Two parallel rods guide a small sliding carriage across a microscope head. They sit in 8 mm holes through chassis walls whose inner faces are 88 mm apart and outer faces 101.8 mm, and nothing may stand out beyond them. An M4 set screw in one wall clamps each rod 2.7 mm from its end, with the rod centred between the walls. The carriage runs on one rod with a reamed 8 mm bore and must slide smoothly without oil dripping near glass. On the other, a sprung 4 mm ball pressing with about 6 N has to hold it at two places, 15 mm either side of the middle. A hand may load the carriage sideways with 15 N. Fitters should not have to turn the rods to a mark or tell them apart; 800 are needed a year.

Smooth running asks for a round surface that doesn't rust without oil, so I turn the rod from stainless steel and grind it over its whole length to 7.96 mm. That leaves 0.04 mm in the carriage's bore and in the walls. At 100 mm long it fills most of each wall and stays inside the outer faces. With 15 N in the middle of the 88 mm span it bends about 0.006 mm, well within the play.

The two ball seats are ring grooves turned all round, 35 and 65 mm from one end. The rod therefore works at any angle and either way round. Each groove has the ball's 2 mm radius and is 0.48 mm deep; its edge rises at about 40 degrees, enough to hold yet easy to leave. Both rods get the grooves, so there is only one part to stock. Chamfers of 0.5 mm help it through the holes.

CAD program (FreeCAD, mm):

```python
"""Guide rod."""

import FreeCAD as App
import Part
from FreeCAD import Vector

PLAY = 0.04
STROKE = 30
GUIDE_D = 8
GUIDE_LONG = 100
BALL = 4
NOTCH = 0.5
NOTCHES = [(GUIDE_LONG + s * STROKE) / 2 for s in (-1, 1)]

d = GUIDE_D - PLAY
rod = Part.makeCylinder(d / 2, GUIDE_LONG)
rod = rod.makeChamfer(0.5, [e for e in rod.Edges if isinstance(e.Curve, Part.Circle)])

notches = [
    Part.makeTorus(GUIDE_D / 2 - NOTCH + BALL / 2, BALL / 2, Vector(0, 0, z))
    for z in NOTCHES
]

result = rod.cut(notches)
Part.show(result)
```
